This is the top of a hospital robot, at 1 m height, where people lean and cleaners wipe.

- The housing below is 370 × 390 mm with 100 mm corners. Its upper edge ends 0.5 mm under the lid's underside, which is the datum.
- Four posts with M4 threads reach the datum at x ±148, y ±130 from the middle.
- A fan's bridge stands under the middle; its screw heads come within 5 mm of the datum, and the lid must never press on them.
- A flat signal lamp for a 22.3 mm hole goes in at x 0, y 145, visible from above.
- Someone leans on the middle with 250 N.
- No liquid may collect on it, and there should be no edges that catch a cloth.
- 60 a year.

Sag sets the thickness. With its edge pressed down 0.5 mm onto the housing, a 3 mm aluminium plate gives way about 3 mm in all under 250 N in the middle, of the 5 mm to the fan. At 2 mm thickness the same estimate gives about 8 mm, and the lid would press on the fan's bridge.

A flat plate needs no tool, so it is laser-cut from 5052 and powder coated. It has the housing's outline, 370 × 390 mm with 100 mm corners, so it covers the housing's edge without standing out. The upper rim is chamfered lightly on the router before coating.

The four post screws are countersunk and lie flush, and the surface has no slots or raised parts apart from the lamp. A cloth passes without catching. Most of a spill runs off over the edge, but the plate is level, so a film stays until it is wiped up. Left open, the 2.5 mm hexagon sockets of the four screws would hold liquid even then, and the lid would miss the rule that none may collect on it. So they are filled flush with neutral-cure silicone once the screws are tight, and so is any groove round their heads; the cloth then reaches all that is left. Whoever takes the lid off picks the silicone out first, and fills the sockets again afterwards.

The part in OpenSCAD (millimetres):

```openscad
// Lid. Closed and flush, so that it wipes clean; it covers the housing's rim. The light chamfer of its upper rim is not drawn

$fn = 96;
eps = 0.01;

// The four corners of a centred rectangle.
function grid(x, y) = [[x, y], [x, -y], [-x, y], [-x, -y]];

BUTTON_HOLE = 22.3;
SHELL_W = 370;
SHELL_L = 390;
SHELL_R = 100;
RODS = grid(148, 130);
LID_T = 3;
SIGNAL_AT = [0, 145];
CLEAR_4 = 4.5;
SINK_R = 4.5;


module rounded(w, l, r) {
    offset(r = r, $fn = 360)
        square([w - 2 * r, l - 2 * r], center = true);
}


// A through hole with a 90 degree countersink, down from z = 0.
module countersunk(d, sink_r, depth) {
    sink = sink_r - d / 2;
    translate([0, 0, -depth - eps])
        cylinder(d = d, h = depth + eps - sink / 2);
    translate([0, 0, -sink])
        cylinder(r1 = d / 2, r2 = sink_r + eps, h = sink + eps);
}


difference() {
    linear_extrude(LID_T)
        rounded(SHELL_W, SHELL_L, SHELL_R);

    // the screws' sockets are filled flush with silicone once they are tight
    for (p = RODS)
        translate([p[0], p[1], LID_T])
            countersunk(CLEAR_4, SINK_R, LID_T);

    translate([SIGNAL_AT[0], SIGNAL_AT[1], -eps])
        cylinder(d = BUTTON_HOLE, h = LID_T + 2 * eps);
}
```
